The middle wheels of a rover need a running surface for sand and rock, two pieces a year. At its outer end it meets a titanium rim ring with a pilot of 395.6 mm, 3 long; the ring's shoulder is the datum. Inward, it overlaps the skirt of a titanium cone, also 395.6 outside, which begins 79 mm from the datum and is cylindrical up to 91. Sixteen folded cleats, 84 long and parallel to the axle, stand on it at even angles, each with four 3 mm rivets at 17.5, 36.5, 55.5 and 74.5 from the datum. The overall diameter under the cleats is 400. The wheel drives with up to 140 N m and may carry 1.6 kN on one cleat.

A ring 400 across and only 2 mm thick would be mostly chips if turned. I cut a strip of titanium grade 2 by laser, roll it and TIG weld the butt. The grade rolls cold, welds to the rim ring and can run bare on rock.

- **Fit:** the 396 bore leaves 0.4 on pilot and skirt. Rolling leaves the strip slightly out of round, and the pilot trues it before welding.
- **Length:** 89 mm, so it laps the skirt by 10.
- **Seam:** 32 rivet holes of 3.1 lie 84 from the datum, 5 from the edge of either sheet. At a radius of 200, 140 N m is 700 N, or 22 N per rivet.
- **Butt:** it lies midway between two seam rivets, nearly 20 mm from each, and between two cleats, so no hole cuts the weld. Its bead is ground flush inside, where pilot and skirt leave only 0.2 a side.

The 64 cleat holes are drilled in a jig after welding, when the ring is round. The 32 seam holes are drilled through drum and skirt together, so that they meet.

CAD program (FreeCAD, mm):

```python
"""Straight drum. z runs outward along the axle; the rim ring's shoulder, from which the brief measures inward, is at z = 549."""

import FreeCAD as App
import Part
from FreeCAD import Vector


def drill(angle, z, d, depth):
    """Radial drill, from 1 outside the drum to the depth below its surface."""
    bar = Part.makeCylinder(d / 2, depth + 1, Vector(DRUM_R - depth, 0, z), Vector(1, 0, 0))
    return bar.rotated(Vector(0, 0, 0), Vector(0, 0, 1), angle)


def row(count, pitch, about=0):
    return [about + (k - (count - 1) / 2) * pitch for k in range(count)]


DRUM_R = 200
SHELL_T = 2
KINK_Z = 458
RIM_Z = 546
SEAM_Z = (460, 465)
BUTT_GAP = 0.4
DRUM_END = RIM_Z + 3  # over the rim ring's pilot, which rounds the drum and centres the ring for welding
GROUSERS = 16
DRUM_RIVETS = row(4, 19, -1)
SEAM_RIVETS = [(100 + 180 * k) / GROUSERS for k in range(2 * GROUSERS)]
DRUM_BUTT = 190 / GROUSERS

length = DRUM_END - SEAM_Z[0]
base = Vector(0, 0, SEAM_Z[0])
drum = Part.makeCylinder(DRUM_R, length, base).cut(Part.makeCylinder(DRUM_R - SHELL_T, length, base))
gap = Part.makeBox(4 * SHELL_T, BUTT_GAP, length + 2, Vector(DRUM_R - 2 * SHELL_T, -BUTT_GAP / 2, SEAM_Z[0] - 1))
drum = drum.cut(gap).rotated(Vector(0, 0, 0), Vector(0, 0, 1), DRUM_BUTT)

# the cleats' rows count x inward along the axle
holes = [drill(k * 360 / GROUSERS, (KINK_Z + RIM_Z) / 2 - x, 3.1, SHELL_T + 1) for k in range(GROUSERS) for x in DRUM_RIVETS]
holes += [drill(angle, SEAM_Z[1], 3.1, SHELL_T + 1) for angle in SEAM_RIVETS]

result = drum.cut(holes)
Part.show(result)
```
